Three of these bars form the triangular frame that holds a 74 kg picking robot flat against a gantry; 180 are needed a year. From the middle of the outer edge (x along, y inward, mm), M8 gantry screws pass at ±743.8/12.3, ±623/51, ±573/11 and ±573/51. M8 screws enter 16 mm corner plates below at ±555/70, ±600/28, ±648/46 and ±665/18, with 6 mm dowels at ±555/30 and ±632/18 that must allow 0.15 mm of shift each way; the bars meet at 60 degrees round a centre at y 466.6, an eye bolt, its ring 61 mm wide at the level of the bar's top face, stands on the plate at ±646/93.6, M8 heads below are reached at ±675.8/37.2 and ±703.5/21.2, M6 heads at ±702.5/42.6 and ±687.5/51.2, a housing hangs on M5 screws at 183 and 273/18 and 66, the frame's protective earth is joined by an M5 screw of its own at 228/18, which needs a bare thread, a clip's M5 screw comes from above at -180/42, and each corner is pushed sideways with 550 N.

The bar has to lie flat on the gantry and tie two corners together. Strength is no issue: 550 N at a corner puts about 320 N in each bar, well under 1 MPa even beside the holes. The fasteners set the thickness. In 16 mm plate an M8 head sinks 9 mm, below the face, and 7 mm of metal stays under it.

I rout it from ground 6061-T6 plate and anodise it. The ends are mitred at 30 degrees, so that three equal bars close the triangle. A 68 mm round relief in the inner edge leaves 3.5 mm round the eye bolt's ring.

The dowel holes are 6.3 mm, which gives the shift asked for. Holes of 14 and 11 mm let the M8 and M6 heads below, and their keys, pass through. The housing's M5 threads are cut in the bar itself. The earth screw's thread at 228/18 is cut after anodising, because the oxide insulates and would leave the frame without its earth. All three bars get the same holes, so any bar fits any side.

CAD program (CadQuery, mm):

```python
"""Frame bar."""

import math
import cadquery as cq


def sin(angle):
    return math.sin(math.radians(angle))


def cos(angle):
    return math.cos(math.radians(angle))


SIDES = (-1, 1)
CLEAR = {3: 3.4, 4: 4.5, 5: 5.5, 6: 6.6, 8: 9}
SINK = {3: 6.5, 4: 8, 5: 9.5, 6: 11, 8: 14}
DOWEL = 6
LOOSE = 0.3
SLOPE = 38
PULLEY_RADIUS, PULLEY_DROP = 792, 118
FRAME_WIDTH, FRAME_EDGE, FRAME_TIP = 1558, 466.6, 888.4
BAR_WIDTH, PLATE = 84, 16
MOUNT_HOLES = [(span / 2, y) for span, y in ((1487.5, 12.3), (1245.9, 51), (1145.9, 11), (1145.9, 51))]  # M8 slot nuts in 80 x 80 profile
MOUNT_M20, MOUNT_RELIEF = 746, 68  # a seated DIN 580 M20 eye bolt turns freely: its ring is 61 wide at the bars' top face
BAR_SCREWS, BAR_DOWELS, FRAME_SINK = [(555, 70), (600, 28), (648, 46), (665, 18)], [(555, 30), (632, 18)], 9
BRACKET_SCREWS = [(r, s * 34) for r in (800, 832) for s in SIDES]
HOUSING_END = -36
TOP_SCREWS = [(s * 16, z) for s in SIDES for z in (-28, 0)]
BOX_X = 228
BOX_SCREWS = [(a * 45, b * 24) for a in SIDES for b in SIDES]
EARTH_SCREW = (0, -24)
CLIP_X = -180
AXIS_IN_CORNER = cq.Location((PULLEY_RADIUS, 0, -PULLEY_DROP), (0, 180 - SLOPE, 0))


def in_corner(x, y, z):
    """A point of the belt axis, in its corner's coordinates."""
    return (AXIS_IN_CORNER * cq.Location((x, y, z))).toTuple()[0]


def from_bar(x, y):
    """A point near a bar's end, in its corner's coordinates."""
    return x * cos(30) + (FRAME_EDGE - y) * sin(30), (FRAME_EDGE - y) * cos(30) - x * sin(30)


def to_bar(r, t):
    return r * cos(30) - t * sin(30), FRAME_EDGE - r * sin(30) - t * cos(30)


def both_ends(points):
    return [(s * x, y) for x, y in points for s in SIDES]


TIP_FLAT = (FRAME_TIP, (FRAME_WIDTH / 2 - FRAME_TIP * cos(30)) / sin(30))
TIP_EDGE = from_bar((FRAME_WIDTH - FRAME_EDGE * cos(30) * 2), 0)
TOP_HEADS = [in_corner(HOUSING_END, y, z) for y, z in TOP_SCREWS]


def bar_outline():
    end = [to_bar(*TIP_EDGE), to_bar(*TIP_FLAT), to_bar(FRAME_TIP, 0), to_bar((FRAME_EDGE - BAR_WIDTH) / sin(30), 0)]
    return cq.Workplane("XY").polyline([*end, *[(-x, y) for x, y in reversed(end)]]).close()


BAR_BOX_HOLES = [(BOX_X + x, BAR_WIDTH / 2 + y) for x, y in (*BOX_SCREWS, EARTH_SCREW)]
BAR_CLIP_HOLE, BAR_CLIP_SINK = (CLIP_X, BAR_WIDTH / 2), 6
PLATE_ACCESS = [(x, y) for x, y, _ in TOP_HEADS]  # the screws of brackets and axes are reached through the finished frame
BAR_ACCESS = [(SINK[d], both_ends([to_bar(r, t) for r, t in screws if t > 0])) for d, screws in ((8, BRACKET_SCREWS), (6, PLATE_ACCESS))]

bar = (
    bar_outline().extrude(-PLATE)
    .pushPoints(both_ends([to_bar(MOUNT_M20, 0)])).circle(MOUNT_RELIEF / 2).cutBlind(-PLATE)
)
for d, places in BAR_ACCESS:
    bar = bar.pushPoints(places).hole(d)
bar = (
    bar
    .pushPoints(both_ends(MOUNT_HOLES)).hole(CLEAR[8])
    .pushPoints(both_ends(BAR_SCREWS)).cboreHole(CLEAR[8], SINK[8], FRAME_SINK)
    .pushPoints(both_ends(BAR_DOWELS)).hole(DOWEL + LOOSE)
    .pushPoints(BAR_BOX_HOLES).hole(5)
    .pushPoints([BAR_CLIP_HOLE]).cboreHole(CLEAR[5], SINK[5], BAR_CLIP_SINK)
)

result = bar
```
